- Closes the outer end of the reducer that bends a robot's wrist. It holds the grease in and takes knocks from fixtures.
- Datum: the reducer's flange face, 240 mm across; distances outward.
- A spigot of 185.9 mm stands 10 mm out of the face, and a turning shaft end 12 mm.
- Twelve M8 cap screws hold the reducer, on a 213 mm circle, the first at 15 degrees. Their heads are 13 mm across and 8 mm high. The cover must come off without loosening them.
- For the cover's own screws the flange has four M5 holes, threaded 8 mm deep, evenly spaced on the same circle, the first at 0 degrees.
- An O-ring, 190 × 3 mm, lies in the flange face.
- Used grease leaves through an M10 × 1 plug on the axis.
- Light, since the wrist carries it; IP67; 200 a year.

Everything here is round, so the cover is turned from a sawn disc of 6061-T6, then drilled, tumbled and painted. Aluminium saves weight at the end of the arm.

Its 186 mm bore slips over the spigot and centres it. The room is 15 mm deep, 3 mm more than the turning shaft end needs. The outside tapers from 240 to 190 mm, so fixtures glance off instead of catching an edge.

The reducer's screws lie under the rim. Twelve holes of 14.5 mm go right through it, so their heads stand free and stay tight when the cover comes off. Four M5 screws of its own, on the same circle but between those heads, hold it and press the O-ring, which lies inside all the holes.

The end wall is 7 mm thick: seven turns for the plug.

CAD program (CadQuery, mm):

```python
"""Axis 5 cover. Z runs outward along the axis, and the reducer's flange face lies at z = 120."""

import cadquery as cq

CLEARANCE = {5: 5.5}
COUNTERBORE = {5: 10, 8: 14.5}
LEAD_IN = 0.5

J5_RING = 240  # outside diameter
J5_SEAT = 186  # bore diameter
J5_FLANGE_Y = 120
FLANGE_TOP = 126
FLOOR = 135
TOP = 142
TOP_DIAMETER = 190
SCREW_RING = 213
J5_PLUG = 10  # used grease leaves here

# The closed section, with a lead-in on each square outer edge.
section = [
    (J5_RING / 2 - LEAD_IN, J5_FLANGE_Y),
    (J5_RING / 2, J5_FLANGE_Y + LEAD_IN),
    (J5_RING / 2, FLANGE_TOP),
    (TOP_DIAMETER / 2, TOP),
    (0, TOP),
    (0, FLOOR),
    (J5_SEAT / 2, FLOOR),
    (J5_SEAT / 2, J5_FLANGE_Y + LEAD_IN),
    (J5_SEAT / 2 + LEAD_IN, J5_FLANGE_Y),
]
cover = cq.Workplane("XZ").polyline(section).close().revolve(360, (0, 0, 0), (0, 1, 0))

# Axis 5 case screws: the cover comes off without loosening the reducer
head_room = (
    cq.Workplane("XY", origin=(0, 0, J5_FLANGE_Y))
    .polarArray(SCREW_RING / 2, 15, 360, 12)
    .circle(COUNTERBORE[8] / 2)
    .extrude(22)
)

# Axis 5 cover screws
screw_holes = (
    cq.Workplane("XY", origin=(0, 0, J5_FLANGE_Y))
    .polarArray(SCREW_RING / 2, 0, 360, 4)
    .circle(CLEARANCE[5] / 2)
    .extrude(FLANGE_TOP - J5_FLANGE_Y)
)
counterbores = (
    cq.Workplane("XY", origin=(0, 0, FLANGE_TOP))
    .polarArray(SCREW_RING / 2, 0, 360, 4)
    .circle(COUNTERBORE[5] / 2)
    .extrude(16)
)

# Axis 5 grease plug
plug_hole = cq.Workplane("XY", origin=(0, 0, FLOOR)).circle(J5_PLUG / 2).extrude(TOP - FLOOR)

result = cover.cut(head_room).cut(screw_holes).cut(counterbores).cut(plug_hole)
```
